- A photoelectric sensor looks out of a window in a hollow steel beam. This part holds it from behind.
- Sensor: 50 wide, 36 high, 32 deep. Two clearance holes for M4 run right through it, 40 mm apart and 7 mm above its bottom.
- The beam's inner floor is 14 mm below the sensor's bottom.
- The sensor's cable, Ø4, leaves the middle of its back, 20 mm above its bottom.
- Sensor and screws go in through the window. Nobody can hold a nut behind.
- Loads are small: the sensor weighs 60 g, but its aim must not shift when the frame is moved by truck.
- 400 a year, two in each station.

Since nothing can be held behind the sensor, the threads have to be in the part itself. A piece of flat bar, 8 mm thick, takes two M4 threads through its full thickness. M4 x 40 screws pass the 32 mm sensor and fill those 8 mm.

The bar stands on the beam's floor and is welded there. At 30 mm high it ends 16 mm above the sensor's bottom. The cable's lower side is at 18, so it leaves over the top with 2 mm to spare, and no notch is needed. The width of 56 mm leaves 8 mm from each thread's centre to the edge.

S235 flat bar of 30 x 8 needs only sawing, drilling and tapping, and it welds to the steel beam. The threads are masked when the frame is coated.

The part in CadQuery (millimetres):

```python
"""Sensor post. Stands in the crossbeam behind a pallet sensor; y = 0 is the sensor's bottom."""

import cadquery as cq

BEAM_T = 3
BEAM_Z = 4
SENSOR_Z, SENSOR_BOLTS, SENSOR_POST = 21, ((-20, 7), (20, 7)), (56, 30, 8)  # in the crossbeam: its height, its long screws, and the post behind it

w, h, t = SENSOR_POST
foot = BEAM_Z + BEAM_T - SENSOR_Z
post = (
    cq.Workplane("XY")
    .center(0, foot + h / 2)
    .rect(w, h)
    .extrude(t)
    .cut(cq.Workplane("XY").pushPoints(SENSOR_BOLTS).circle(4 / 2).extrude(t))
)

result = post
```
